A centrifuge lid must latch at both sides when it shuts, and one push must free both. Design the moving latch, 2,000 a year.

Measure from its pivot axis and the machine's middle. Pivots, Ø8 and 5 mm long, stand out from cheeks at ±132. Strikers, 3 mm thick, come down at ±135. Each has an upward-facing ledge 30 mm up, from 2 mm before the axis to 2 mm behind it, and a second jaw 15 mm behind. They lift with the lid, about a hinge 265.5 mm behind and 53 mm up.

A solenoid in the middle pushes up from 10.8 mm below, 20 mm in front, with 3.8 mm stroke. A spring, 32 mm right, pulls down there with about 8 N. A hand cord pulls down at the left, 24.5 mm behind. Notches in the cheeks, from 10 mm below to 9.3 mm above, are open to the front and can limit the swing.

One striker may pull up with 227 N. Expect 40,000 closings and occasional spills.

Both sides must open together, so two hooks and a cross bar are one piece, cut and bent from 3 mm stainless 420.

Each nose overlaps its ledge by 3 mm. A swing of 9° moves it 30 x sin 9° = 4.7 mm, clear of the ledge. The upright behind it is 5.5 mm wide. One of 6.5 mm would still miss the second jaw by 0.7 mm while the lid is shut. But the jaw comes forward as the lid lifts, and about 5 mm up it would rub on that upright's top corner, with an overlap of 0.04 mm. At 5.5 mm wide it clears the jaw by 0.9 mm all the way, and 227 N stresses it to some 93 MPa. The nose's sloped top lets a falling striker push it aside.

The middle of the contact lies 0.5 mm behind the pivot, so a pull on the lid hardly turns the hook. At the nose's root, 3.9 mm high, 227 N gives 227 x 2.5 / (3 x 3.9² / 6) = 75 MPa. The steel is hardened to 42 HRC against wear rather than for strength.

The bar is 16 mm high and strikes the notches' ends at rest and at 9°. Ø3 holes take spring and cord. The pivot holes are Ø8.2, for free movement, and tumbling rounds the cut edges.

CAD program (CadQuery, mm):

```python
"""Lock bail. Both hooks on one cross bar. Each nose stands over the pivot, so that a pull on the lid can't open it. Noses and pivots are greased.
The pivot axis is at y = -128.5, z = 180; x = 0 is the machine's middle, and y grows toward the rear."""

import cadquery as cq

DECK = 214
LOCK_X = 135
LOCK_Y = -120
LOCK_T = 3
JAW_Z = 210
PIVOT_Y = -128.5
PIVOT_Z = 180
PIVOT_D = 8
BAR_Y, BAR_Z, BAR_H, CORD_EYE = -150, 170, 16, (-104, 175)
LOCK_SPRING = (32, BAR_Y + LOCK_T / 2)

x, top, y, nose = LOCK_X + LOCK_T / 2, BAR_Z + BAR_H, LOCK_Y, JAW_Z + 0.1
# the upright, from face to back, clears the striker's second jaw, which comes forward as the lid lifts
face, back, heel, tail = y - 5.5, y, y - 14, CORD_EYE[0] + 5

# a third number rounds that corner
hook = [(heel, BAR_Z), (heel, top), (face, top + 12, 5), (face, nose), (face - 4, nose), (face - 4, nose + 0.6), (face, DECK), (back, DECK, 1),
        (back, top + 12, 5), (y + 4, PIVOT_Z, 3), (tail, PIVOT_Z, 3), (tail, BAR_Z, 3)]

# cross bar with its two bent ends
bar = (
    cq.Workplane("XY")
    .box(2 * x, heel - BAR_Y, BAR_H, centered=(True, False, False))
    .edges("|Z and <Y")
    .fillet(LOCK_T + 5)
    .translate((0, BAR_Y, BAR_Z))
)
inside = (
    cq.Workplane("XY")
    .box(2 * (x - LOCK_T), heel - BAR_Y - LOCK_T, BAR_H, centered=(True, False, False))
    .edges("|Z and <Y")
    .fillet(5)
    .translate((0, BAR_Y + LOCK_T, BAR_Z))
)

plate = (
    cq.Workplane("YZ", origin=(LOCK_X, 0, 0))
    .polyline([p[:2] for p in hook])
    .close()
    .extrude(LOCK_T / 2, both=True)
)
for p in hook:
    if len(p) > 2:
        plate = plate.edges(cq.selectors.NearestToPointSelector((LOCK_X, p[0], p[1]))).fillet(p[2])

# pivots and cord eyes, through both hooks
bores = (
    cq.Workplane("YZ")
    .moveTo(PIVOT_Y, PIVOT_Z)
    .circle((PIVOT_D + 0.2) / 2)
    .moveTo(*CORD_EYE)
    .circle(3 / 2)
    .extrude(x, both=True)
)
spring_hole = (
    cq.Workplane("XZ", origin=(0, BAR_Y, 0))
    .moveTo(LOCK_SPRING[0], BAR_Z + 4.5)
    .circle(3 / 2)
    .extrude(-LOCK_T)
)

result = (
    bar.cut(inside)
    .union(plate)
    .union(plate.mirror("YZ"))
    .cut(bores)
    .cut(spring_hole)
)
```
